With wet hands, the user tightens and removes a machine's lid by this part, for every batch. It screws onto a fixed stainless rod, M12 x 1.75, that stands 21.5 mm above the seat, which is the datum: a steel washer of 24 mm outside diameter. That is with the lid unbent; tightening draws the seat up to 8 mm down the rod, which then stands 29.5 mm above it. The lid's ribs lie about 13 mm below the datum at a radius of 47 mm, and fingers must pass between. Two newton metres by hand has to be enough; it gives about 800 N of clamping. The whole top of the machine vibrates at 28.75 Hz and is splashed with compound. It may reach 50 mm above the datum. Make 500 a year.

Two arms let wet fingers push without gripping. Their ball ends sit about 47 mm from the axis, so 2 N m takes only 21 N on each. The arms rise at 32°, which puts the balls' undersides 29 mm above the seat and 42 mm above the ribs. The top is at 46 mm.

The hub is 26 mm across and 22 mm high. It covers the washer and uses nearly all of the 21.5 mm of rod, with 7 mm of metal round it. The thread goes right through, because the rod's end comes 7.5 mm out of the hub once the lid is drawn down; it stays well below the tops of the balls. The arms taper to 7.5 mm at 17.5 mm balls, and 2 mm blends join them to the hub.

Such a shape would be slow to machine, and a die would cost too much for 500 a year, so it is investment cast in brass. Brass also runs on a stainless thread without galling. The main gate sits on the foot, which is faced anyway. The necks freeze before the balls and can't feed them, so each ball has a gate of its own, 12 mm across, which is ground flush; then the knob is drilled, tapped, polished and chromed.

CAD program (FreeCAD, mm):

```python
"""Knob."""

import FreeCAD as App
import Part
from FreeCAD import Vector

ROD_D = 12
KNOB_HUB_D = 26
KNOB_HUB_H = 22
KNOB_BLEND_R = 2
KNOB_ARM_Z, KNOB_ARM_RISE, KNOB_ARM_L, KNOB_ARM_D, KNOB_NECK_D, KNOB_BALL_D = 8, 32, 56, 11.5, 7.5, 17.5
THREAD_MOUTH = 0.5
ORIGIN = Vector(0, 0, 0)
Y = Vector(0, 1, 0)
Z = Vector(0, 0, 1)


def knob_casting():
    arm = Part.makeCone(KNOB_ARM_D / 2, KNOB_NECK_D / 2, KNOB_ARM_L)
    arm = arm.fuse(Part.makeSphere(KNOB_BALL_D / 2, Vector(0, 0, KNOB_ARM_L)))
    # the circle where the neck enters the ball
    neck = [e for e in arm.Edges
            if KNOB_ARM_L - KNOB_BALL_D / 2 < e.CenterOfMass.z < KNOB_ARM_L]
    arm = arm.makeFillet(KNOB_BLEND_R, neck)
    arm = arm.rotated(ORIGIN, Y, 90 - KNOB_ARM_RISE).translated(Vector(0, 0, KNOB_ARM_Z))

    # turned so that the hub's seam is clear of the arms
    part = Part.makeCylinder(KNOB_HUB_D / 2, KNOB_HUB_H).rotated(ORIGIN, Z, 90)
    rim = [e for e in part.Edges if e.CenterOfMass.z > KNOB_HUB_H - 0.01]
    part = part.makeFillet(KNOB_BLEND_R, rim)
    for side in (0, 180):
        part = part.fuse(arm.rotated(ORIGIN, Z, side))
        # the curves where this arm leaves the hub
        out = App.Rotation(Z, side).multVec(Vector(1, 0, 0))
        root = [e for e in part.Edges
                if 1 < e.CenterOfMass.dot(out) < KNOB_HUB_D / 2
                and isinstance(e.Curve, Part.BSplineCurve)]
        part = part.makeFillet(KNOB_BLEND_R, root)
    return part


part = knob_casting()
part = part.cut(Part.makeCylinder(ROD_D / 2, KNOB_HUB_H + 1))
part = part.cut(Part.makeCone(ROD_D / 2 + THREAD_MOUTH, ROD_D / 2, THREAD_MOUTH))

result = part
Part.show(result)
```
